This base carries a 6 kg robot arm on a pedestal with four M12 threads on a 170 mm square and two 8 mm dowels, 88 mm ahead of the vertical axis and 62 mm to each side. Measured from the pedestal and that axis, the drive's plate enters a 180 mm bore and rests 205 mm up on eight M6 threads on a 194 mm circle; a turning skirt begins at 207 mm; the 80 mm square motor hangs 65 mm behind the axis, from 143 down to 18 mm, and must come out from below; a connector panel, 154 × 184 mm, stands 174 mm behind the axis, its middle 101 mm up; and a stop block, 21 × 54 mm, sits 133 mm behind and 196 mm up. The drives put in 300 N m about the axis and 330 N m of tipping, a crash 9 kN sideways at the stop; 300 are needed yearly, for dusty workshops.

The shape is a closed barrel with a box behind it, so I cast it in A356 in sand, with a core; 300 a year don't pay for a die.

The barrel is 214 mm across with 6 mm walls. The motor reaches 65 + 40 = 105 mm behind the axis, past the inner wall at 101, so barrel and box share one room. A 180 mm opening in the 12 mm floor lets the motor out, and a recess round it takes a cover.

The top ring is 12 mm thick, which gives the M6 screws two diameters of thread. The box ends in a rim 15 mm wide and 10 mm thick for the panel.

Under the stop the roof is 14 mm thick. A crash of 9 kN at about 127 mm makes 1.1 kN m, or 2.4 kN on each floor bolt, 120 mm from the axis. The foot is 15 mm thick there, with a 25 mm flat for the washer.

The part in CadQuery (millimetres):

```python
"""Base."""

import math
import cadquery as cq

DRAFT = 1.5
STOCK = 2
LEAD = 0.5
PRESS = 0.02
BOX_ROW = (40, 8, 194, 78, 78, 14, 14, 3, 14)
BASE_R, BASE_TOP, BASE_WALL, BASE_FLOOR = 107, 205, 6, 12
FOOT, FOOT_CORNER, FOOT_HIGH, FOOT_STEP, FOOT_STEP_D, FOOT_STEP_AT = 100, 16, 21, 15, 77, (100, 106)  # each step leaves a flat of 25 round its bolt, for an ISO 7089 washer
FOOT_BOLTS, FOOT_BOLT_D, FOOT_DOWEL = 85, 13, (88, 62)  # M12 floor bolts and 8 mm dowels
HATCH_D = 180
HATCH_CIRCLE = 190
HATCH_COVER_D = 201
HATCH_SEAT = 4.5
BOX_END, BOX_FLANGE, BOX_RIM, BOX_BLEND = 174, 10, 15, 4
BOX_MID = (BOX_ROW[1] + BOX_ROW[2]) / 2
PLATE_SCREWS = [(s * y, BOX_MID + t * z) for y, z in ((50, 84), (65, 52)) for s in (-1, 1) for t in (-1, 1)]
STOP_X = 133
STOP_SEAT = 196
STOP_SCREWS, STOP_DOWELS = 20, [(-6.5, -10), (6.5, 10)]
DECK_PILOT = 180
DECK_CIRCLE = 194
BASE_RING = 193
ZERO_SLOT = (8, 4, 2)  # length, width and depth. At an axis's zero a 4 mm key lies in the slots on both sides of its seam
ZERO_1 = 117.5
ZERO_LONG = 5
SKIRT_R = 120


def sin(angle):
    return math.sin(math.radians(angle))


def cos(angle):
    return math.cos(math.radians(angle))


def level(x=0, y=0, z=0):
    """A horizontal workplane at a place."""
    return cq.Workplane("XY", origin=(x, y, z))


def spun(points):
    """The solid that a half section of (radius, height) points sweeps about z. Its seam lies on -x, away from the box."""
    return (
        cq.Workplane("XZ")
        .polyline(points)
        .close()
        .revolve(360, (0, 0, 0), (0, 1, 0))
        .rotate((0, 0, 0), (0, 0, 1), 180)
    )


def reamed(d, depth):
    """A blind reamed hole down from the origin. It is drilled a little deeper."""
    r, drill_r, bottom = d / 2, (round(d) - 0.2) / 2, -depth - 1
    return spun([(0, 0), (r, 0), (r, -depth), (drill_r, -depth), (drill_r, bottom),
                 (0, bottom - drill_r * math.tan(math.radians(20)))])


def rounded(width, length, radius):
    """A rectangle with round corners."""
    return cq.Sketch().rect(width, length).vertices().fillet(radius)


def arc(p, a, q, b):
    """An arc from p to q that leaves at the heading a and arrives at the heading b."""
    pull = math.dist(p, q) / 3 / math.cos(math.radians(b - a) / 4) ** 2
    return [p, (p[0] + pull * cos(a), p[1] + pull * sin(a)), (q[0] - pull * cos(b), q[1] - pull * sin(b)), q]


def corner(high, wide, r, crown, belly):
    """Where a corner of radius r meets the crowned end and the bellied side of a section, from the section's middle."""
    a, b, c, d = sin(crown) - sin(DRAFT), 1 - cos(belly), cos(DRAFT) - cos(crown), sin(belly)
    u, v = wide - r * (cos(belly) - sin(crown)), high - r * (cos(crown) - sin(belly))
    end, side = (u * d - b * v) / (a * d - b * c), (a * v - c * u) / (a * d - b * c)
    return (end * a, high - end * c), (wide - side * b, side * d)


def outline(row, inset=0):
    """The closed outline of a row across x, drawn in by inset. Its halves lean in from y = 0, where the moulds part."""
    at, low, high, near, far, r_low, r_high, crown, belly = row
    mid, half = (low + high) / 2, (high - low) / 2 - inset
    radii = (max(r_high - inset, 6), max(r_low - inset, 6))
    wire = cq.Workplane("YZ", origin=(at, 0, 0))
    for way, wide in ((-1, near - inset), (1, far - inset)):
        (p, q), (t, s) = (corner(half, wide, r, crown, belly) for r in radii)
        knots = [((0, half), -DRAFT), (p, -crown), (q, belly - 90), ((s[0], -s[1]), -90 - belly), ((t[0], -t[1]), crown - 180), ((0, -half), DRAFT - 180)]
        curves = [[(way * y, mid + h) for y, h in arc(*start, *end)] for start, end in zip(knots, knots[1:])]
        if way > 0:
            curves = [curve[::-1] for curve in curves[::-1]]
        for curve in curves:
            wire = wire.bezier(curve)
    return wire.wire()


def base_outside():
    body = (
        spun([(0, -4), (BASE_R, -4), (BASE_R, BASE_TOP + 5), (0, BASE_TOP + 5)])
        .union(outline(BOX_ROW).extrude(BOX_END + 5 - BOX_ROW[0]))
    )
    # the seam between the box and the round body
    body = (
        body.edges()
        .filter(lambda e: e.geomType() != "LINE" and 50 < e.Center().x < BASE_R + 1)
        .fillet(BOX_BLEND)
    )
    boss = (
        cq.Workplane("ZX", origin=(0, BASE_R - 4, BASE_TOP - 4))
        .placeSketch(rounded(14, 16, 3))
        .extrude(SKIRT_R - BASE_R + 3.5, taper=DRAFT)
    )
    foot = (
        level(z=-5).placeSketch(rounded(2 * FOOT + 6, 2 * FOOT, FOOT_CORNER)).extrude(FOOT_HIGH + 6)
        .intersect(
            cq.Workplane("YZ", origin=(-120, 0, 0))
            .polyline([(-110, -6), (110, -6), (110, FOOT_HIGH - 3), (0, FOOT_HIGH), (-110, FOOT_HIGH - 3)])
            .close().extrude(240)
        )
        .intersect(
            level(z=-6)
            .polyline([(s * x, y) for s in (-1, 1) for x, y in ((FOOT - 0.5, 110 * s), (FOOT + 2.5, 0), (FOOT - 0.5, -110 * s))])
            .close().extrude(40)
        )
    )
    seat = (
        level(z=STOP_SEAT - 5)
        .polyline([(STOP_X + s * x, y) for s in (-1, 1) for x, y in ((11.5, 27 * s), (12.5, 0), (11.5, -27 * s))])
        .close().extrude(7.5)
        .intersect(
            cq.Workplane("YZ", origin=(100, 0, 0))
            .polyline([(-27, 180), (27, 180), (27, STOP_SEAT + 1.5), (0, STOP_SEAT + 2.2), (-27, STOP_SEAT + 1.5)])
            .close().extrude(60)
        )
    )
    return body.union(boss).union(foot).union(seat)


def base_room():
    inner, neck = BASE_R - BASE_WALL, DECK_PILOT / 2 - STOCK
    return (
        spun([(0, -8), (HATCH_D / 2, -8), (HATCH_D / 2, BASE_FLOOR), (inner - 2, BASE_FLOOR), (inner, BASE_FLOOR + 3),
              (inner, BASE_RING), (neck, BASE_RING), (neck, BASE_TOP + 8), (0, BASE_TOP + 8)])
        .union(outline(BOX_ROW, BASE_WALL).extrude(BOX_END - BOX_FLANGE - BOX_ROW[0]))
        .union(outline(BOX_ROW, BOX_RIM).extrude(BOX_END + 8 - BOX_ROW[0]))
        .cut(level(STOP_X, 0, STOP_SEAT - 14).placeSketch(rounded(24, 58, 8)).extrude(12))
    )


part = base_outside().cut(base_room())
part = part.cut(
    level(z=FOOT_STEP).rarray(2 * FOOT_STEP_AT[0], 2 * FOOT_STEP_AT[1], 2, 2).circle(FOOT_STEP_D / 2).extrude(5)
)

# mounting face, floor bolts and floor dowels
part = part.cut(level(z=-7).placeSketch(rounded(240, 240, 10)).extrude(7))
part = part.cut(level().rarray(2 * FOOT_BOLTS, 2 * FOOT_BOLTS, 2, 2).circle(FOOT_BOLT_D / 2).extrude(FOOT_STEP))
for s in (-1, 1):
    dowel = reamed(8, 10).rotate((0, 0, 0), (1, 0, 0), 180)
    part = part.cut(dowel.translate((-FOOT_DOWEL[0], s * FOOT_DOWEL[1], 0)))

# hatch recess and hatch screws
part = part.cut(level().circle((HATCH_COVER_D + 1) / 2).extrude(HATCH_SEAT))
part = part.cut(
    level(z=HATCH_SEAT).polarArray(HATCH_CIRCLE / 2, 22.5, 360, 8).circle(3 / 2).extrude(BASE_FLOOR - HATCH_SEAT)
)

# top face and zero slot
part = part.cut(level(z=BASE_TOP).circle(244 / 2).extrude(7))
part = part.cut(
    level(0, ZERO_1 + ZERO_SLOT[0] / 2, BASE_TOP - ZERO_LONG)
    .placeSketch(rounded(ZERO_SLOT[1], ZERO_SLOT[0], 1.9))
    .extrude(ZERO_LONG + 2)
)

# plate pilot, plate screws and plate dowel
part = part.cut(
    spun([(0, BASE_RING - 1), (DECK_PILOT / 2, BASE_RING - 1), (DECK_PILOT / 2, BASE_TOP - LEAD),
          (DECK_PILOT / 2 + LEAD, BASE_TOP), (0, BASE_TOP)])
)
part = part.cut(
    level(z=BASE_RING).polarArray(DECK_CIRCLE / 2, 22.5, 360, 8).circle(6 / 2).extrude(BASE_TOP - BASE_RING)
)
part = part.cut(reamed(5 - PRESS, 7).translate((-DECK_CIRCLE / 2, 0, BASE_TOP)))

# stop seat, stop screws, stop dowels and earth stud
part = part.cut(level(STOP_X, 0, STOP_SEAT).placeSketch(rounded(34, 66, 11)).extrude(4))
part = part.cut(
    level(STOP_X, 0, STOP_SEAT).pushPoints([(0, -STOP_SCREWS), (0, STOP_SCREWS)]).circle(6 / 2).extrude(-14)
)
for x, y in STOP_DOWELS:
    part = part.cut(reamed(5 - PRESS, 8.5).translate((STOP_X + x, y, STOP_SEAT)))
part = part.cut(level(STOP_X, 0, STOP_SEAT).circle(4 / 2).extrude(-14))

# rear face and connector plate screws
part = part.cut(
    cq.Workplane("YZ", origin=(BOX_END, 0, BOX_MID)).placeSketch(rounded(180, 210, 10)).extrude(7)
)
part = part.cut(
    cq.Workplane("YZ", origin=(BOX_END, 0, 0)).pushPoints(PLATE_SCREWS).circle(4 / 2).extrude(-BOX_FLANGE)
)

result = part
```
